Between a motor's rotor core and its front bearing, this part keeps the bearing's inner ring 2.75 mm from the core's face and passes on a steady 47 N, besides the force of pressing the bearing on. It slides on an 8.005 mm shaft that starts to widen 0.25 mm before the core's face and measures about 8.3 mm at it; the inner ring is 12.5 mm across and the outer ring begins at 13 mm. The core is a magnet's pole whose field should not be led into the bearing, and 20,000 motors a year need one each.

A plain ring does the job, but it should not be steel, which would lead the core's field into the bearing. Brass C360 is non-magnetic and turns cleanly from bar. Both ends are faced to the 2.75 mm length.

The outside is 11.5 mm, inside the inner ring's 12.5 mm, so it can't touch the outer ring. The bore of 8.05 mm slides over the shaft with little play.

At the core's end the shaft is already wider than that bore. A 0.8 mm chamfer there opens the mouth to 9.65 mm, and the spacer seats on the core instead of on the cone. The chamfered end still has 31 mm² of face, so 47 N presses on it with 1.5 MPa.

The model, in build123d:

```python
"""Spacer. Stands between the front core and its bearing's inner ring."""

from build123d import *

SPACER_D, SPACER_BORE, SPACER_L, SPACER_CHAMFER = 11.5, 8.05, 2.75, 0.8


def ring(outside, bore, length, edge=0):
    with BuildPart() as plain:
        with BuildSketch():
            Circle(outside / 2)
            Circle(bore / 2, mode=Mode.SUBTRACT)
        extrude(amount=length)
        if edge:
            chamfer(plain.edges().filter_by(GeomType.CIRCLE), edge)
    return plain.part


with BuildPart() as spacer:
    add(ring(SPACER_D, SPACER_BORE, SPACER_L))
    chamfer(spacer.edges().filter_by(GeomType.CIRCLE).group_by(SortBy.RADIUS)[0].sort_by(Axis.Z)[0], SPACER_CHAMFER)

result = spacer.part
```
